The bell joins the magnet ring of an outrunner motor to its shaft and carries a drone's propeller: 67 N of lift, 2.1 N m at peak, 6,200 rpm.

Datum: the top of the upper bearing, on the shaft's axis; sizes in mm. The bearing's inner ring is 11.5 across, and the bell rests on it alone. The shaft, ground to 8.03, is pressed in from above, and its head lies on the bell at height 14. The propeller hub sits there too, held by two M4 screws, 10 either side of the axis, which reach 8.6 down. The magnet ring, 65.4 inside and 68 outside, ends at height 3 and is bonded on. The windings, 58 across, reach height 2 and need air.

Mist and dust blow through. Yearly need: 1,600.

I turn the bell from 7075 so that all its fits run true to one axis, then mill the holes and anodise it. The strong alloy suits the two M4 threads that hold the propeller.

A nose 11 mm across reaches down to the bearing; it touches the inner ring and nothing else. The 8.00 bore runs the full 14 mm. At the top a boss of 30 mm carries the hub and gives the screws their depth.

The web is 3 thick, with its underside at height 4, which is 2 above the windings. Eight 12 mm holes on a 23 mm radius let air through and leave spokes 5.6 wide. At peak torque each spoke carries about 2,100 / 23 / 8 = 11 N.

At the rim a spigot of 65.36 enters the magnet ring by 3 mm, with 0.04 left for adhesive, and a 68 mm shoulder stops the ring.

The part in CadQuery (millimetres):

```python
"""Motor bell. The top of the upper bearing, height 0 in the brief, is at z = 44 here. With its shaft and magnet ring it is balanced to grade G 6.3."""

import cadquery as cq

LEAD_IN = 0.5
POD_D = 68
SHAFT_D = 8
CARRIER_Z = (15.5, 44)
CAN_BORE, CAN_Z = 65.4, (24.5, 47)
BELL_ROOM, BELL_CEILING, BELL_TOP, BELL_NOSE, BELL_BOSS, BELL_EDGE = 62, 48, 51, 11, 30, 1.5
VENTS, VENT_R, VENT_D = 8, 23, 12  # cooling holes of the bell
Z_HUB = 58
HUB_SCREW = 10


def turned(points):
    """A solid of revolution from (radius, position along the axis) corners."""
    return cq.Workplane("XZ").polyline(points).close().revolve(360, (0, 0, 0), (0, 1, 0))


HUB_HOLES = [(-HUB_SCREW, 0), (HUB_SCREW, 0)]
BELL_SPIGOT = CAN_BORE - 0.04
BELL_PROFILE = [(BELL_SPIGOT / 2 - 0.3, CARRIER_Z[1]), (BELL_SPIGOT / 2, CARRIER_Z[1] + 0.3), (BELL_SPIGOT / 2, CAN_Z[1]), (POD_D / 2, CAN_Z[1]), (POD_D / 2, BELL_TOP - BELL_EDGE),
                (POD_D / 2 - BELL_EDGE, BELL_TOP), (BELL_BOSS / 2, BELL_TOP), (BELL_BOSS / 2, Z_HUB - LEAD_IN), (BELL_BOSS / 2 - LEAD_IN, Z_HUB)]

bell = turned([*BELL_PROFILE, (SHAFT_D / 2 + LEAD_IN, Z_HUB), (SHAFT_D / 2, Z_HUB - LEAD_IN), (SHAFT_D / 2, CARRIER_Z[1]), (BELL_NOSE / 2, CARRIER_Z[1]), (BELL_NOSE / 2, BELL_CEILING),
               (BELL_ROOM / 2, BELL_CEILING), (BELL_ROOM / 2, CARRIER_Z[1])])

ceiling = cq.Workplane("XY", origin=(0, 0, BELL_CEILING))
vents = ceiling.polarArray(VENT_R, 180 / VENTS, 360, VENTS).circle(VENT_D / 2).extrude(Z_HUB - BELL_CEILING)
screws = ceiling.pushPoints(HUB_HOLES).circle(4 / 2).extrude(Z_HUB - BELL_CEILING)

result = bell.cut(vents).cut(screws)
```
